A servomotor drives a robot's last axis through a pair of spur gears. Design the gear on the motor's side. Distances run from the motor's flange face toward the gears.

- Motor shaft: Ø19, 50 mm long, with a 6 mm key from 14 to 46 mm. Round it Ø43 is free from the face on.
- A ball bearing 35 × 47 × 7 sits in the mounting plate, from 5 to 12 mm.
- The mating gear has 57 teeth of module 2 and lies from 17 to 33 mm, 114 mm away. Both turn at the same speed.
- The casting leaves Ø125 up to 36 mm, and Ø41 from there to 53 mm.
- Peak torque 11.1 N m; about 3,850 rpm, in oil.
- The motor must come off and go on while the gear stays in place.
- 400 a year.

Equal speed at 114 mm fixes 57 teeth of module 2. The tooth force is only 11.1/0.057 = 195 N, so a 16 mm face is ample. Speed is the harder demand: the pitch line runs at 23 m/s. I choose 16MnCr5, turned, hobbed and case-hardened, with 0.02 mm left on each flank for honing.

To stay behind when the motor leaves, the gear needs its own bearing. Its journal is ground to 35.01 mm. A Ø38 shoulder holds the bearing on one side and a circlip in a 1.6 mm groove on the other, so the gear can move neither way.

A hub of Ø34 runs on for 16 mm past the teeth. Without it the bore would end at 33 mm and miss the last 13 mm of the key. The keyway is broached right through, 6.05 mm wide, so the motor's key slides in easily.

The model, in FreeCAD:

```python
"""A6 pinion. Its teeth start at z = 0, 17 mm from the motor's flange face; z points away from the motor."""

import math
import FreeCAD as App
import Part
from FreeCAD import Vector


def polar(radius, angle):
    return radius * math.cos(math.radians(angle)), radius * math.sin(math.radians(angle))


LEAD_IN = 0.5
SNUG = 0.01  # bearing seats, k5 and M7
BACKLASH = 0.16
MOTOR_SHAFT = 19
KEY_ROOM = 2.8
MODULE, TEETH, WIDTH = 2, 57, 16
TIP = MODULE * (TEETH + 2)
PINION_HUB = 34
PINION_RING_BORE = 33.9
RING_GROOVE = 1.6
PINION_JOURNAL = 35 + SNUG
PINION_WAY = 6.05  # D10
START, END = -16, 32


def spun(points):
    """The solid that an outline of (radius, z) gives about z."""
    corners = [Vector(r, 0, z) for r, z in points]
    face = Part.Face(Part.makePolygon(corners + corners[:1]))
    return face.revolve(Vector(0, 0, 0), Vector(0, 0, 1), 360)


def turned():
    journal, groove, collar = PINION_JOURNAL / 2, PINION_RING_BORE / 2, 38 / 2
    tip, hub, bore = TIP / 2, PINION_HUB / 2, (MOTOR_SHAFT + SNUG) / 2
    groove_z = START + 2.4
    outer = [
        (journal - LEAD_IN, START), (journal, START + LEAD_IN), (journal, groove_z),
        (groove, groove_z), (groove, groove_z + RING_GROOVE),
        (journal, groove_z + RING_GROOVE), (journal, -5),
        (collar - LEAD_IN, -5), (collar, -5 + LEAD_IN), (collar, 0),
        (tip - LEAD_IN, 0), (tip, LEAD_IN), (tip, WIDTH - LEAD_IN), (tip - LEAD_IN, WIDTH),
        (hub, WIDTH), (hub, END - LEAD_IN), (hub - LEAD_IN, END),
    ]
    inner = [(bore + LEAD_IN, START), (bore, START + LEAD_IN), (bore, END - LEAD_IN), (bore + LEAD_IN, END)]
    return spun(outer + inner[::-1])


def keyway(diameter, room, width, z0, z1):
    return Part.makeBox(diameter / 2 + room, width, z1 - z0, Vector(0, -width / 2, z0))


def flank(module, teeth, top):
    """Radius and half angle of a 20 degree involute gap, from the root to so many modules above the pitch circle."""
    pitch, pressure = module * teeth / 2, math.radians(20)
    base, root = pitch * math.cos(pressure), pitch - 1.25 * module
    radii = [root + (pitch + top * module - root) * (k / 6) ** 1.5 for k in range(7)]
    rolls = [math.acos(base / r) for r in radii]
    return [(r, (math.pi * module / 2 + BACKLASH / 2) / 2 / pitch - math.tan(pressure) + pressure + math.tan(t) - t) for r, t in zip(radii, rolls)]


def gap_face(side):
    """A tooth gap about +x, from one flank's points, root first."""
    right = [Vector(x, -y, 0) for x, y in side]
    left = [Vector(x, y, 0) for x, y in side]
    right_flank, left_flank = Part.BSplineCurve(), Part.BSplineCurve()
    right_flank.interpolate(right)
    left_flank.interpolate(left)
    return Part.Face(Part.Wire([
        right_flank.toShape(),
        Part.LineSegment(right[-1], left[-1]).toShape(),
        left_flank.toShape(),
        Part.LineSegment(left[0], right[0]).toShape(),
    ]))


def spur_teeth(module, teeth, width):
    """The gaps to cut; a tooth stands on +x."""
    face = gap_face([polar(r, math.degrees(a)) for r, a in flank(module, teeth, 1.15)])
    gap = face.extrude(Vector(0, 0, width))
    return [gap.rotated(Vector(0, 0, 0), Vector(0, 0, 1), (k + 0.5) * 360 / teeth) for k in range(teeth)]


# The seam lies in a tooth gap and in the keyway, so that no tooth is split
pinion = turned().rotated(Vector(0, 0, 0), Vector(0, 0, 1), 180 / TEETH)
pinion = pinion.cut(spur_teeth(MODULE, TEETH, WIDTH))
pinion = pinion.cut(keyway(MOTOR_SHAFT, KEY_ROOM, PINION_WAY, START, END))

result = pinion
Part.show(result)
```
